Steering gears and a circuit board lie in a cast tray over a mower's left front wheel; this cover shuts them in. Datum: the kingpin's axis at the tray's rim; x forward, y outward, z up.

- Tray outline (x, y, radius): (-39, 36, 16), (29, 36, 22), (59, -67, 120), then straight inward to (59, -107); the rear edge runs from the first corner to (-26.7, -107). A lip 2.5 mm high stands 2.7 mm inside it.
- Inward of y = -77 the rim falls to z = -13 at y = -96.5, then to z = -41.
- Below that, a cable shaft is open towards the body from x = -22 to 54, down to z = -88.
- Screws, 2.9 mm, from below at (-22, 22), (20, 25), (-15, -78), (43, -78); seats at z = -6.
- Contents reach z = 13. Stay below z = 20 and outward of y = -109.
- On top: a trim cap with 4 mm pegs at (-14, -20), (18, -60), and a 2.6 mm light pipe at (38, -13.5).
- Sun and hose water. 20,000 a year.

Sun on a visible cover decides for ASA, moulded with a 2.5 mm wall. The cover slips over the tray's lip with 0.2 mm of room, so rain runs down outside the joint.

The top stands at z = 16.5 and leaves 1 mm over the contents. At the inner end the wall follows the falling rim and closes the tray's side. From there a skirt 68 mm wide hangs down to z = -85 in front of the cable shaft. It keeps cables in and long grass out, with about 4 mm free at each side.

Four posts, 6 mm across, hang from the top to the seats. The screws enter from below, so none shows and none lets water in from above. Three holes in the top take the cap's pegs and the light pipe; cap and strip cover them.

CAD program (build123d, mm):

```python
"""Pod cover left. X forward, Y outward, Z up; the brief's datum, the kingpin's axis at the tray's rim, lies at (392, 195, 228) here."""

from math import acos, cos, radians, sin, tan
from build123d import *

WHEELBASE = 392
KINGPIN_Y = 195
SKIN = 2.5
PILOT = {2.9: 2.3, 3.9: 3.1, 4.8: 3.8}  # cored holes for thread-forming screws
BOSS = {2.9: 6, 3.9: 7.6, 4.8: 9}
PEG_D = 4
POD_PLAN = [(353, 231, 16), (421, 231, 22), (451, 128, 120)]
AXLE_REAR = 366
AXLE_FRONT = 451
POD_INNER = 88
POD_SEAM = 228
POD_TOP = 244.5
POD_SCREWS, POD_SEAT = [(370, 217), (412, 220), (377, 117), (435, 117)], 222
POD_SKIRT = (374, 442, 143)
GEAR_MODULE = 1
GEAR_TEETH = 43
PINION_TEETH = 23
PINION_ANGLE = 20
GEAR_CENTRES = GEAR_MODULE * (GEAR_TEETH + PINION_TEETH) / 2
PINION = (WHEELBASE + GEAR_CENTRES * sin(radians(PINION_ANGLE)), KINGPIN_Y - GEAR_CENTRES * cos(radians(PINION_ANGLE)))
POD_BOARD_TURN = 16
POD_BOARD_Z = 234
POD_SENSOR = (-12.5, 0)
POD_BOARD_SCREWS = [(4.5, 12), (4.5, -12)]
POD_LAMPS = [(18, 9.5), (18, -9.5)]
POD_BOARDS = [Pos(PINION[0], side * PINION[1], POD_BOARD_Z) * Rot(0, 0, side * POD_BOARD_TURN) * Pos(-POD_SENSOR[0], 0) for side in (1, -1)]
STRIP_PEG, *POD_POSTS = (tuple((POD_BOARDS[0] * Pos(spot)).position)[:2] for spot in POD_LAMPS[:1] + POD_BOARD_SCREWS)
CAP_PEGS = [(378, 175), (410, 135)]
UP = (0, 0, 1)
DOWN = (0, 0, -1)
CUT, KEEP = Mode.SUBTRACT, Mode.INTERSECT


def slope(angle):
    return tan(radians(angle))


def point(axis, u, v, h):
    return Vector({"z": (u, v, h), "y": (u, h, v), "x": (h, u, v)}[axis])


def rect(u0, u1, v0, v1, radius=0):
    return [(u0, v0, radius), (u1, v0, radius), (u1, v1, radius), (u0, v1, radius)]


def moved_corners(outline, inset):
    """For each corner, moved inward by inset: its tip, its radius, and the ways in, out and to its centre."""
    spots = [Vector(c[0], c[1]) for c in outline]
    turn = 1 if sum(a.cross(b).Z for a, b in zip(spots, spots[1:] + spots[:1])) > 0 else -1
    for k, corner in enumerate(outline):
        a, b = (spots[k] - spots[k - 1]).normalized(), (spots[(k + 1) % len(spots)] - spots[k]).normalized()
        inward = Vector(-a.Y - b.Y, a.X + b.X) * turn / (1 + a.dot(b))
        convex = 1 if a.cross(b).Z * turn > 0 else -1
        yield spots[k] + inward * inset, max(corner[2] - convex * inset, 0.4) if corner[2:] and corner[2] else 0, a, b, inward.normalized() * convex


def ring(outline, h, axis="z", inset=0):
    """The outline as a wire of lines and arcs at height h, moved inward by inset."""
    bends = []
    for tip, radius, a, b, to_centre in moved_corners(outline, inset):
        half = acos(a.dot(b)) / 2
        crest = tip + to_centre * radius * (1 / cos(half) - 1)
        bends.append([point(axis, p.X, p.Y, h) for p in ((tip - a * radius * tan(half), crest, tip + b * radius * tan(half)) if radius else (tip,))])
    edges = []
    for bend, after in zip(bends, bends[1:] + bends[:1]):
        edges += [Edge.make_three_point_arc(*bend)] if len(bend) > 1 else []
        edges.append(Edge.make_line(bend[-1], after[0]))
    return Wire(edges)


def prism(outline, start, end, draft=0, axis="z", inset=0):
    """The outline extruded from start to end, narrowing by the draft."""
    way = point(axis, 0, 0, end - start)
    solid = Solid.extrude(Face(ring(outline, start, axis, inset)), way)
    if not draft:
        return solid
    sides = [face for face in solid.faces() if abs(face.normal_at().dot(way.normalized())) < 0.5]
    return solid.draft(sides, Plane(point(axis, 0, 0, start), z_dir=way), draft)


def block(x0, x1, y0, y1, z0, z1, draft=0, radius=0):
    return prism(rect(x0, x1, y0, y1, radius), z0, z1, draft)


def stack(levels, axis="z"):
    """A ruled loft through (outline, height, inset)."""
    return Solid.make_loft([ring(outline, h, axis, inset) for outline, h, inset in levels], ruled=True)


def rod(at, way, length, d, draft=0):
    """A round pin of diameter d at its start, narrowing by the draft (or widening, if that is negative)."""
    plane = Plane(at, z_dir=way)
    return Solid.make_cone(d / 2, d / 2 - length * slope(draft), length, plane) if draft else Solid.make_cylinder(d / 2, length, plane)


def posts(spots, top, root, d, draft=0.6):
    """Upright or hanging bosses, d across at their free end."""
    return [rod((x, y, top), UP if root > top else DOWN, abs(root - top), d, -draft) for x, y, *_ in spots]


def holes(spots, mouth, floor, d, draft=0):
    return [rod((x, y, mouth), UP if floor > mouth else DOWN, abs(floor - mouth), d, draft) for x, y, *_ in spots]


def pod_seam(gap):
    """What the pod's cover takes of its inner end."""
    return [(0, 187 - gap), (97 + gap, 187 - gap), (98.5 + gap, 215), (118 + gap, POD_SEAM - gap / 9), (260, POD_SEAM - gap / 9), (260, 260), (0, 260)]


POD_OUTLINE = [(AXLE_REAR - 0.7, POD_INNER, 8.5)] + POD_PLAN + [(AXLE_FRONT, POD_INNER, 8.5)]


def pod_body(inset):
    return stack([(POD_OUTLINE, 180, inset - 0.6), (POD_OUTLINE, POD_TOP - 1.5 - 0.6 * inset, inset + 0.2), (POD_OUTLINE, POD_TOP - inset, 0.8 * inset + 1.6)])


with BuildPart() as cover:
    add(pod_body(0))
    add([pod_body(SKIN), block(300, 500, 0, 300, 170, 187)], mode=CUT)
    add(prism(pod_seam(0), 330, 480, axis="x"), mode=KEEP)
    add(posts(POD_SCREWS, POD_SEAT, POD_TOP - 1, BOSS[2.9]) + [block(*POD_SKIRT[:2], POD_INNER - 0.35, POD_INNER + 1.9, 188, POD_SKIRT[2], 0.55)])
    add(holes(POD_SCREWS, POD_SEAT, POD_TOP - SKIN, PILOT[2.9], 0.55), mode=CUT)
    add(holes(CAP_PEGS, POD_TOP, POD_TOP - SKIN, PEG_D + 0.15) + holes([STRIP_PEG], POD_TOP, POD_TOP - SKIN, 2.8), mode=CUT)

result = cover.part
```
